- Hinges a relay's armature to its yoke, lifts it when the coil is off, and carries 10 A to the moving contact.
- Datum: the yoke's top edge, on which the armature rocks through 2.5°.
- Yoke: upright, 13 mm wide, rear face 0.3 mm behind the datum. Two 1.8 mm pegs on that face, 9 mm apart, 14.85 mm below the datum. Horns 8.4 mm apart flank the edge.
- Armature: 8 mm wide, 1.5 mm thick, ending 11.5 mm in front. Two 1.8 mm pegs on top, 4.1 mm apart, 9.5 mm in front.
- Contact: 2 mm shank, 15.3 mm in front. After it touches, the armature moves on by 0.25 mm there, which must build about 0.6 N.
- The coil's weakest pull on the open armature is 4.2 N mm.
- Surroundings: 85 °C plus the relay's own heat, vibration.
- 100,000 a year.

A hinge pin, a return spring and a copper braid would be three parts. One bent leaf can do all three jobs if its metal is both springy and a good conductor. I choose a beryllium copper with about half of copper's conductivity, 0.1 mm thick. Its resistance is about 1.1 milliohm by estimate, so 10 A loses 0.11 W.

The rear leg is 12.4 mm wide at the yoke's pegs and narrows to 8 mm, which passes between the horns. It bends over the edge with an inside radius of 0.3 mm, three times the thickness, and runs along the armature's top.

Beyond the armature the blade continues to the contact, 7 mm wide at its tip. When the contacts meet, this free end bends and builds the contact force.

The die forms the leaf 10° more open than it sits. At an estimated 0.21 N mm a degree, that lifts the armature with 2.1 N mm, half of the coil's weakest pull. One degree of forming error changes it by 10%, so it needs testing.

The model, in build123d:

```python
"""Leaf spring, drawn as it sits with the coil off; the die forms it 10 degrees more open.

The origin is on the axis of the coil's core, at the top face of the relay's board, with Z up.
The datum, the yoke's top edge, is at x = 8, z = 24.85, and the armature reaches forward from it toward -X.
"""

from math import radians, tan
from build123d import *

IRON_T = 1.5
IRON_W = 8
YOKE_SEAT = 4.3
YOKE_X = 6.8
POLE_T = 1.05
BOBBIN_L = 19.5
PEG_HOLE = 1.9
YOKE_PEG_Y, YOKE_PEG_Z = 4.5, 10
ARMATURE_NOSE = -3.5
ARMATURE_PEG_X = -1.5
ARMATURE_PEG_Y = 2.05
STROKE = 2.5
LEAF_T = 0.1
LEAF_R = 0.3
LEAF_FOOT_W = 12.4
LEAF_TIP_W = 7
CONTACT_X = -7.3  # the gap is 0.4 and the overtravel 0.25, against 0.6 N
SHANK_HOLE = 2.1
POLE_Z = YOKE_SEAT + BOBBIN_L + POLE_T  # the armature's underside, pulled in
PIVOT_X = YOKE_X + IRON_T - LEAF_R
LEAF_X, LEAF_FOOT, LEAF_TIP = YOKE_X + IRON_T + LEAF_T / 2, YOKE_PEG_Z - 2, CONTACT_X - 2.5
LIFTED = Pos(PIVOT_X, 0, POLE_Z) * Rot(0, STROKE, 0) * Pos(-PIVOT_X, 0, 0)  # the armature's underside at rest


def strip(points, thickness, radius):
    """The edge of a bent strip, from the corners of its middle line."""
    with BuildSketch(mode=Mode.PRIVATE) as edge:
        with BuildLine():
            FilletPolyline(*points, radius=radius + thickness / 2)
        trace(line_width=thickness)
    return edge.sketch


def outline(corners):
    """A face from corners (x, y) or (x, y, radius)."""
    with BuildSketch(mode=Mode.PRIVATE) as face:
        Polygon(*[c[:2] for c in corners], align=None)
        for x, y, radius in (c for c in corners if len(c) == 3):
            fillet(face.vertices().sort_by_distance((x, y))[0], radius)
    return Face(face.face().outer_wire()) if face.face().normal_at().Z > 0 else -face.face()


def mirrored(half):
    """Corners on the +x side, and their mirror images."""
    return half + [(-x, *rest) for x, *rest in half[::-1]]


def mirrored_y(half):
    """Corners on one side of the x axis, and their mirror images."""
    return half + [(x, -y, *rest) for x, y, *rest in half[::-1]]


LEAF_END = (LIFTED * Pos(LEAF_TIP, 0, IRON_T + LEAF_T / 2)).position
LEAF_LINE = [(LEAF_X, LEAF_FOOT), (LEAF_X, LEAF_END.Z - (LEAF_X - LEAF_END.X) * tan(radians(STROKE))), (LEAF_END.X, LEAF_END.Z)]
LEAF_BACK = [(LEAF_FOOT_W / 2, LEAF_FOOT, 0.8), (LEAF_FOOT_W / 2, YOKE_PEG_Z + 2), (IRON_W / 2, POLE_Z - 3)]
LEAF_BLADE = [(ARMATURE_NOSE, IRON_W / 2), (LEAF_TIP, LEAF_TIP_W / 2, 1.5)]

with BuildPart() as leaf:
    with BuildSketch(Plane.XZ):
        add(strip(LEAF_LINE, LEAF_T, LEAF_R))
    extrude(amount=IRON_W / 2, both=True)
    with BuildSketch(Plane(LIFTED)):
        add(outline(mirrored_y([(2 * LEAF_X, IRON_W / 2), *LEAF_BLADE])))
        with Locations((ARMATURE_PEG_X, ARMATURE_PEG_Y), (ARMATURE_PEG_X, -ARMATURE_PEG_Y)):
            Circle(PEG_HOLE / 2, mode=Mode.SUBTRACT)
        with Locations((CONTACT_X, 0)):
            Circle(SHANK_HOLE / 2, mode=Mode.SUBTRACT)
    extrude(amount=POLE_Z, both=True, mode=Mode.INTERSECT)
    with BuildSketch(Plane.YZ.offset(LEAF_X)):
        add(outline(mirrored(LEAF_BACK)))
    extrude(amount=LEAF_T / 2, both=True)
    with Locations(Plane.YZ.offset(LEAF_X)), Locations((YOKE_PEG_Y, YOKE_PEG_Z), (-YOKE_PEG_Y, YOKE_PEG_Z)):
        Cylinder(PEG_HOLE / 2, 2 * LEAF_T, mode=Mode.SUBTRACT)

result = leaf.part
```
